- The face on which a 300 mm wafer lies while it is etched. It must hold the wafer by electrostatic force, heat it, and spread helium behind it.
- Datum: the chuck's axis. Underneath is a flat aluminium cooling plate, 296 across.
- Helium at 5 to 30 Torr arrives on the axis through a porous plug with a core 6 across.
- Three lift pins, 4 across, rise on a radius of 95, every 120°.
- Wires arrive in four wells, 16 across, on a radius of 92 and 17° apart, the first 28° anticlockwise from a pin, seen from above: two for the clamp's poles, one for the heater, one for its sensor.
- An edge ring with a bore of 296.5 surrounds it.
- Vacuum, with chlorine and hydrogen bromide plasma; wafer at 20 to 80 °C. No metal may touch the wafer.
- 360 a year.

Clamp, heater and gas supply all have to fit under a face that shows the wafer no metal. So the plate is alumina, 296 across and 5 thick, with the conductors fired in. The wafer overhangs it by 2 mm all round and shades its rim.

The clamp electrode lies 1 mm under the face, as its force falls quickly with distance. Heater and sensor lie 3 mm down. Six vias, 2 across, reach them from the wells.

Helium comes up through six holes of only 0.5 mm over the porous plug, which leave it no open path along which to light up. Each hole feeds one of six radial grooves, and these feed two rings, 120 and 270 across. The grooves are 0.5 deep, so half a millimetre of alumina still covers the electrode.

Outside the larger ring a lapped rim, 12 wide, seals the gas in. At 30 Torr it lifts the wafer with 0.004 x 272² x π / 4 = 232 N, which the clamp must beat. The 5 mm pin holes stay over 30 mm from any groove.

The part in OpenSCAD (millimetres):

```openscad
// Chuck plate.

$fn = 96;
FN_LARGE = 360;
eps = 0.01;

CHUCK_D = 296;
CHUCK_T = 5;
HELIUM_RINGS = [120, 270];
HELIUM_SPOKES = 6;
HELIUM_JET_D = 0.5;
HELIUM_JET_R = 2;
GROOVE_W = 2;
GROOVE_DEPTH = 0.5;
PIN_R = 95;
PIN_HOLE = 5;
PAD_R = 92;
PAD_ANGLES = [-62, -45, -28, -11];
PAD_PITCH = 6;
VIA_D = 2;
CLAMP_VIA_DEPTH = CHUCK_T - 1;
HEATER_VIA_DEPTH = CHUCK_T - 3;


module around(radius, count, start = 0) {
    for (k = [0 : count - 1])
        rotate([0, 0, start + 360 / count * k])
            translate([radius, 0, 0])
                children();
}

module ring(outside, inside) {
    difference() {
        circle(d = outside, $fn = FN_LARGE);
        circle(d = inside, $fn = FN_LARGE);
    }
}

module helium_grooves() {
    for (d = HELIUM_RINGS)
        ring(d + GROOVE_W, d - GROOVE_W);
    around(0, HELIUM_SPOKES)
        translate([0, -GROOVE_W / 2])
            square([HELIUM_RINGS[1] / 2, GROOVE_W]);
}

// A hole through the whole plate.
module through_hole(d) {
    translate([0, 0, -CHUCK_T - eps])
        cylinder(d = d, h = CHUCK_T + 2 * eps);
}

// A blind hole from the underside.
module via(depth) {
    translate([0, 0, -CHUCK_T - eps])
        cylinder(d = VIA_D, h = depth + eps);
}

module plate() {
    difference() {
        translate([0, 0, -CHUCK_T])
            cylinder(d = CHUCK_D, h = CHUCK_T, $fn = FN_LARGE);

        translate([0, 0, -GROOVE_DEPTH])
            linear_extrude(GROOVE_DEPTH + eps)
                helium_grooves();

        around(PIN_R, 3, -90)
            through_hole(PIN_HOLE);

        for (k = [0, 1])
            rotate([0, 0, PAD_ANGLES[k]])
                translate([PAD_R, 0, 0])
                    via(CLAMP_VIA_DEPTH);

        for (k = [2, 3], x = [-PAD_PITCH / 2, PAD_PITCH / 2])
            rotate([0, 0, PAD_ANGLES[k]])
                translate([PAD_R + x, 0, 0])
                    via(HEATER_VIA_DEPTH);

        around(HELIUM_JET_R, HELIUM_SPOKES)
            through_hole(HELIUM_JET_D);
    }
}

plate();
```
